- Guards a stainless expansion bellows on the back wall of an outdoor oil tank, and stops it at the end of its travel.
- Datum: the bellows' axis and the wall's face. The weld ring is 400 mm across and 2 mm thick, the folds 380 mm, the flat closed end 280 mm.
- The end stands 59 mm off the wall at 30 °C and must be stopped at 94 mm.
- Eight M6 studs, 16 mm long, on a 440 mm circle, the first 22.5 degrees from horizontal. Their feet are 7.5 mm across and 0.8 mm high.
- Nearest neighbours: an earthing boss, its edge 238 mm from the axis, the floor's lip 246 mm below it.
- Load: 1.9 kN from the bellows' end at 0.3 bar.
- Air must move freely, rain must run out, and a fitter must be able to measure the bellows' position from outside.
- Quantity: 300 a year.

A round pan with a flange does all of this, and at 300 a year spinning makes it from one disc without a press tool. I use 2 mm S235, painted. The bore is 412 mm, which clears the weld ring by 6 mm all round. The end's inner face stands 94 mm off the wall and is the stop itself.

The load puts about 235 N on each stud. I estimate 171 MPa in the flat end against 235 MPa at yield, to be proved by a pressure test. The inside corner radius is 8 mm and the flange's bend 4 mm, both at least twice the sheet, as spinning wants.

The flange is 464 mm across and so passes the boss by 6 mm. Its 8 mm holes clear the studs' feet and let it lie flat on the wall. One more 8 mm hole in the middle vents the hood and takes a depth rule; another at the lowest point of the side drains it.

CAD program (OpenSCAD, mm):

```openscad
/* Bellows hood. Guard and outer stop of the bellows. The middle hole vents it and takes a depth rule; the one at -y drains it.
z = 0 is the inner face of the end, on the bellows' axis; z runs toward the wall, whose face is at z = HOOD_H, and -y is down. */

$fn = 96;

BELLOWS_END = 2;
FOLDS = 11;
FOLD_RISE = 5;
SWELL = 35;
HOOD_BORE = 412;
HOOD_D = 464;
HOOD_T = 2;
HOOD_CORNER = 8;
HOOD_BEND = 4;
HOOD_PCD = 440;
HOOD_STUDS = 8;
HOOD_HOLE = 8;
BELLOWS_L = FOLDS * FOLD_RISE + 2 * BELLOWS_END;
HOOD_H = BELLOWS_L + SWELL;

r = HOOD_BORE / 2;
t = HOOD_T;
eps = 1;

function arc(centre, radius, from, to, steps = $fn / 4) =
    [for (i = [0:steps])
        let (a = from + (to - from) * i / steps)
        centre + radius * [cos(a), sin(a)]];

module hood() {
    corner = [r - HOOD_CORNER, HOOD_CORNER];
    bend = [r + t + HOOD_BEND, HOOD_H - t - HOOD_BEND];

    rotate_extrude($fn = 360)
        polygon(concat(
            [[0, -t]],
            arc(corner, HOOD_CORNER + t, -90, 0),
            arc(bend, HOOD_BEND, 180, 90),
            [[HOOD_D / 2, HOOD_H - t], [HOOD_D / 2, HOOD_H]],
            arc(bend, HOOD_BEND + t, 90, 180),
            arc(corner, HOOD_CORNER, 0, -90),
            [[0, 0]]
        ));
}

module holes() {
    translate([0, 0, -t - eps]) {
        cylinder(d = HOOD_HOLE, h = HOOD_H + t + 2 * eps);
        for (i = [0:HOOD_STUDS - 1])
            rotate([0, 0, (i + 0.5) * 360 / HOOD_STUDS])
                translate([HOOD_PCD / 2, 0, 0])
                    cylinder(d = HOOD_HOLE, h = HOOD_H + t + 2 * eps);
    }
}

module drain() {
    translate([0, -r - t - eps, HOOD_H / 2])
        rotate([-90, 0, 0])
            cylinder(d = HOOD_HOLE, h = t + 2 * eps);
}

difference() {
    hood();
    holes();
    drain();
}
```
